- Connects a wash pump's delivery hose to the upright duct that feeds a dishwasher's spray arms.
- Datum: the duct's flat face, on the hose's axis. The face is 50 mm wide with 3 mm corner radii, and has a 35 mm hole.
- Hose: 38 mm bore, 4 mm rubber wall, held by a clamp with a 9 mm band.
- The pump's own hose tail points at the duct on the same axis. Its root is 105.5 mm from the face and it is 30 mm long.
- Wash water at 60 °C with detergent, at 0.6 bar. The joint with the duct must be watertight.
- The hose is pushed on by hand and may be replaced in service. It goes on the pump's tail first; the unbolted pump then slides 30 mm towards the duct and pushes it home, to 2 mm short of each tail's root.
- Needed: 1,500 a year.

At 0.6 bar the water pushes the hose off with 0.06 × 1,134 mm² = 68 N, so the clamp needs something to hold behind. I turn the spigot from stainless 304 tube, which welds to the duct.

The stem is 38 mm outside, the hose's own bore, and 30 mm long. A barb 0.8 mm high near its tip leaves 23 mm of plain stem behind it for the 9 mm clamp. The tip tapers to 37.4 mm so that the hose starts easily.

At the root a collar 40 mm across and 10 mm long keeps the hose away from the weld. It fits on the 44 mm flat between the duct's corner radii and gives the weld a 2.5 mm wall; the stem's is 1.5 mm. The 35 mm bore matches the duct's hole, so there is no step in the flow.

Its whole length is 40 mm, which leaves 35.5 mm between its tip and the pump's tail. With the pump slid 30 mm away the gap is 65.5 mm, and the hose, which stands 63.5 mm out from the tip of the pump's tail, clears the spigot by 2 mm.

The part in FreeCAD (millimetres):

```python
"""Hose spigot."""

import FreeCAD as App
import Part
from FreeCAD import Vector

TAIL = 30
BARB_L = 7
BARB_H = 0.8
COLLAR = 10
DRAIN_D = 38
SPIGOT_WALL = 1.5


def tail(d, root):
    """The outline of a hose tail, from its tip to its root."""
    r, barb = d / 2, root + TAIL - BARB_L
    return [(r - 0.3, root + TAIL), (r + BARB_H, barb + 2), (r + BARB_H, barb), (r, barb), (r, root)]


d = DRAIN_D
collar = COLLAR
bore_r = d / 2 - SPIGOT_WALL

outline = [
    *tail(d, collar),
    (d / 2 + 1, collar),
    (d / 2 + 1, 0),
    (bore_r, 0),
    (bore_r, collar + TAIL),
]

points = [Vector(x, 0, z) for x, z in outline]
profile = Part.Face(Part.makePolygon(points + points[:1]))
result = profile.revolve(Vector(0, 0, 0), Vector(0, 0, 1), 360)
Part.show(result)
```
